In a belt axis, the idler pulley must move along the body to tension the belt. This part carries the pulley and slides inside the body's end.

Measured from the pulley's axis, with the body's end behind it:
- Axle: fixed, 17 mm diameter, 70 long; it must not turn or creep out.
- Pulley with its spacers: 44 mm wide; flanges 66 mm diameter. The belt, 30 wide, wraps its rear half to a radius of 32 and leaves forward above and below.
- Sliding floor: 18.5 below the axis, along both sides, open in the middle 42 mm; side walls 72 apart.
- Two M6 screws from the body's end pull at axis height, 28 either side of centre; a third pushes on the centre line to lock.
- Room behind the axis: 45 mm.
- Belt pull: 4,400 N forward.
- Made 200 times a year, for dusty indoor use.

The pull of 4,400 N splits into two cheeks, each in line with its own draw screw, so the bar that joins them hardly bends from it. I mill the fork from 6061-T6 bar, 71 mm wide for 0.5 mm of play at each wall.

The gap is 44.4 mm, 0.2 more than the pulley stack at each side. That leaves cheeks of 13.3 mm. Beside the axle bore, with the lock thread taken off, about 205 mm² remain, which is 11 MPa under 2,200 N.

The rear bar is 6 mm thick and starts 36 mm behind the axis, so the belt turns between bar and pulley with 4 mm to spare. The M6 threads run 26 mm into the cheeks and stop short of the axle.

Both axle holes are reamed in line. An M5 set screw from above bears on a flat of the axle. The lower edges are chamfered to clear the corners of the floor.

CAD program (build123d, mm):

```python
"""Idler fork. The axle is at x = 0, z = 47.5: heights count from the body's underside, and +x is forward. The fork slides on the body's floor, between its walls."""

from build123d import *

HEIGHT = 95
AXIS_Z = HEIGHT / 2
LEAD_IN = 0.5
INNER_Y = 36
FLOOR_Z = 29
IDLER_BEARING = AXLE_D, IDLER_BORE, IDLER_BEARING_W = 17, 35, 10  # 6003
FORK_Y, FORK_GAP_Y, FORK_H, FORK_BACK, FORK_BAR, FORK_NOSE, FORK_R = INNER_Y - 0.5, 22.2, 36, 42, 6, 18, 6.5  # the belt passes between bar and teeth
AXLE_SCREW_Y = 28
TENSION_Y = 28
TENSION_DEPTH = 26
TENSION_SCREWS = [(-TENSION_Y, AXIS_Z), (TENSION_Y, AXIS_Z)]
PITCH = {3: 0.5, 4: 0.7, 5: 0.8, 6: 1}
BELOW = (Align.CENTER, Align.CENTER, Align.MAX)


def outline(points):
    """A face inside the corners (x, y) or (x, y, radius)."""
    with BuildSketch() as sketch:
        with BuildLine():
            FilletPolyline(*[p[:2] for p in points], radius=[p[2] if len(p) > 2 else 0 for p in points], close=True)
        make_face()
    face = sketch.face()
    return face if face.normal_at().Z > 0 else -face


def oblong(x0, x1, y0, y1, r=0):
    return [(x0, y0, r), (x1, y0, r), (x1, y1, r), (x0, y1, r)]


def facing(origin, normal):
    return Plane(origin, z_dir=normal)


def drilled(d, depth):
    Cylinder(d / 2, depth, align=BELOW, mode=Mode.SUBTRACT)


def core_depth(size, depth):
    return depth + 2.5 * PITCH[size]


def tapped(size, depth):
    """A blind thread, with the tap drill's hole under it."""
    drilled(size, depth)
    drilled(size - PITCH[size], core_depth(size, depth))


def mouth(d, lead=LEAD_IN):
    """The lead-in of a bore."""
    Cone(d / 2, d / 2 + lead, lead, align=BELOW, mode=Mode.SUBTRACT)


FORK_PLAN = oblong(-FORK_BACK, FORK_NOSE, -FORK_Y, FORK_Y, 2)
FORK_GAP = oblong(FORK_BAR - FORK_BACK, FORK_NOSE + 3 * FORK_R, -FORK_GAP_Y, FORK_GAP_Y, FORK_R)

with BuildPart() as fork:
    extrude(Plane.XY.offset(FLOOR_Z) * outline(FORK_PLAN), FORK_H)
    chamfer(fork.faces().sort_by(Axis.Z)[0].edges(), LEAD_IN)
    extrude(Plane.XY.offset(FLOOR_Z) * outline(FORK_GAP), FORK_H, mode=Mode.SUBTRACT)
    with Locations(facing((0, FORK_Y, AXIS_Z), (0, 1, 0))):
        drilled(AXLE_D, 2 * FORK_Y)
        mouth(AXLE_D)
    with Locations(*[facing((-FORK_BACK, y, z), (-1, 0, 0)) for y, z in TENSION_SCREWS]):
        tapped(6, TENSION_DEPTH)
    with Locations((0, AXLE_SCREW_Y, FLOOR_Z + FORK_H)):
        drilled(5, FLOOR_Z + FORK_H - AXIS_Z)

result = fork.part
```
